- Closes the clean chamber of a disk drive. Heights run from the drive's outer cover plane (0) inward; x from the plug end, y from the centreline.
- Rests on six seats at height 2.0, with M2 screws at x 3.2, 57.4 and 97.2, y ±31.6.
- The base under it runs from x 0.2 to 100.3 and y ±34.65, with 2.5 mm corners. The cover stays within that.
- A soft seal, 0.35 to 1.25 mm outside the chamber's outline, pushes back with about 0.4 N/mm.
- The chamber's outline, taken at its floor, is a 33 mm radius round (39,0) joined to an arm bay reaching x 98.3; up at the seal its wall stands 0.18 mm further out. A filter channel squares off the round toward (6,33). The seal runs round that corner too, and the filter in it stands up to height 1.8, to be held down by the cover. Moving arms in the chamber come up to height 1.13.
- At (78,10) the pivot bearing's inner ring, 4 to 5.5 mm in diameter, ends at height 2.0 and must be clamped by an M2 screw. The outer ring starts at 5.6 mm and turns. So does the arms' hub, which is open over 9 mm there.
- A 0.1 mm label goes outside. An 8 mm breather filter sits inside at (77,-22).
- 5 to 55 °C; 2,000,000 a year.

The seats are at 2.0 but the arms reach 1.13, so a flat plate can't work. I stamp a shallow pan from 0.76 mm stainless 304. Its inner face lies at 0.86, which clears the arms by 0.27 mm, and its outer face at 0.1 leaves room for the label.

The pan's walls slope at 30° with a 1.3 mm inside radius where they meet the raised middle, easy for one press stroke in sheet of even thickness. The slope starts 0.1 mm inside the outline of round and bay, to keep the seal wholly on flat flange. The filter's corner stays under the flange too, which squeezes the filter by 0.2 mm.

At the pivot a dimple comes back down to 2.0. Its flat is 4.5 mm across, to press on the inner ring and stay off the turning one. The screw there also ties the middle of the sheet to the pivot.

At their feet, where they meet the flange and the dimple's flat, the walls have a 0.4 mm inside radius, as a press can't strike sharp bends. It takes (0.4 + 0.76) × tan 15° = 0.31 mm from the edge of each flat. A slope that started 0.1 mm outside the outline would leave the flange flat only from 0.41 mm, with the seal's inner edge, at 0.35 mm, on the bend. Starting 0.1 mm inside, it leaves the flange flat from 0.21 mm, and 0.14 mm for the press's tolerance. The dimple measures 5.1 mm between the corners of its inner face before they are rounded, which leaves the 4.5 mm flat. With 4.5 mm between the corners only 3.9 mm would stay flat, less than the inner ring's 4 mm bore. The dimple clears the arms' hub by 0.2 mm.

Seven 2.4 mm holes take the M2 screws with some play. A 1.2 mm vent opens under the breather filter.

The model, in FreeCAD:

```python
"""Cover."""

from math import radians, tan
import FreeCAD as App
import Part
from FreeCAD import Vector

LENGTH = 100.3
WIDTH = 69.9
NOSE = 0.2
BODY_Y = 34.65
CORNER_R = 2.5
SEAT = 2
RIM = 2.85
BAY = [(61, 32.4), (61, 20), (50, -25), (60.5, -29), (64, -32.4), (91.8, -32.4), (98.3, -25.9), (98.3, 25.9), (91.8, 32.4)]
COVER_SCREWS = [(x, s * 31.6) for x in (3.2, 57.4, 97.2) for s in (1, -1)]
FOIL = 0.1
COVER_T, COVER_SLOPE, COVER_HOLE, VENT, VENT_D = 0.76, 30, 2.4, (77, -22), 1.2
SPINDLE = (39, 0)
SHROUD_R = 33
PIVOT = (78, 10)


def upright(shape):
    """The vertical edges of a prism."""
    return [e for e in shape.Edges if e.BoundBox.ZLength > 0.5]


def level_edges(shape, z):
    """The edges that lie at height z, within the cover's length."""
    return [
        e
        for e in shape.Edges
        if abs(e.BoundBox.ZMin - z) < 0.01
        and abs(e.BoundBox.ZMax - z) < 0.01
        and e.BoundBox.XMin > 0
        and e.BoundBox.XMax < LENGTH
    ]


def chamber():
    """The outline of the room for disks and actuator, at the floor."""
    bay = Part.Face(Part.makePolygon([Vector(x, y, 0) for x, y in BAY + BAY[:1]]))
    room = bay.extrude(Vector(0, 0, 1))
    room = room.makeFillet(3, upright(room))
    room = room.fuse(Part.makeCylinder(SHROUD_R, 1, Vector(*SPINDLE, 0))).removeSplitter()
    # the two corners where the shroud's circle meets the bay
    corners = [
        e
        for e in upright(room)
        if 56 < e.Vertexes[0].X < 62 and -28 < e.Vertexes[0].Y < 26
    ]
    room = room.makeFillet(1.5, corners)
    floor = [f for f in room.Faces if f.BoundBox.ZMax < 0.01][0]
    return floor.OuterWire


def cover_form(inside):
    """All that lies above the cover's inner or outer face: a shallow pan with a dimple at the pivot."""
    shift, spread = (0, 0) if inside else (COVER_T, COVER_T * tan(radians(COVER_SLOPE / 2)))
    flange, dome = SEAT - shift, FOIL + COVER_T - shift
    depth = flange - dome
    run = depth / tan(radians(COVER_SLOPE))

    # the pan's sloping wall is a chamfer that runs on a little above the flange
    outline = Part.Face(chamber()).makeOffset2D(spread + 0.1).Wires[0]
    pan = Part.Face(outline).translated(Vector(0, 0, dome)).extrude(Vector(0, 0, 2 * depth))
    across = run + 0.2
    up = across * tan(radians(COVER_SLOPE))
    edge = level_edges(pan, dome)[0]
    # the first size is measured on the edge's first face
    first = pan.ancestorsOfType(edge, Part.Face)[0]
    sizes = (up, across) if first.BoundBox.ZLength > depth else (across, up)
    pan = pan.makeChamfer(sizes[0], sizes[1], [edge])

    dimple = Part.makeCone(2.55 + run - spread, 2.55 - spread, depth, Vector(*PIVOT, dome))
    slab = Part.makeBox(LENGTH + 20, 2 * WIDTH, 10 - flange, Vector(-10, -WIDTH, flange))
    form = slab.fuse(pan).cut(dimple).removeSplitter()
    form = form.makeFillet(1.3 + shift, level_edges(form, dome))
    # the walls' feet, at the flange and at the dimple's flat; their inside radius is on the outer face
    return form.makeFillet(0.4 + COVER_T - shift, level_edges(form, flange))


plan_x, plan_y = LENGTH - NOSE - 0.6, 2 * BODY_Y - 0.2
cover_plan = Part.makeBox(
    plan_x, plan_y, RIM, Vector((LENGTH + NOSE - plan_x) / 2, -plan_y / 2, 0)
)
cover_plan = cover_plan.makeFillet(CORNER_R, upright(cover_plan))
screw_holes = [
    Part.makeCylinder(COVER_HOLE / 2, RIM, Vector(x, y, 0)) for x, y in COVER_SCREWS + [PIVOT]
]
vent = Part.makeCylinder(VENT_D / 2, RIM, Vector(*VENT, 0))

result = cover_form(False).cut(cover_form(True)).common(cover_plan)
for hole in screw_holes + [vent]:
    result = result.cut(hole)

Part.show(result)
```
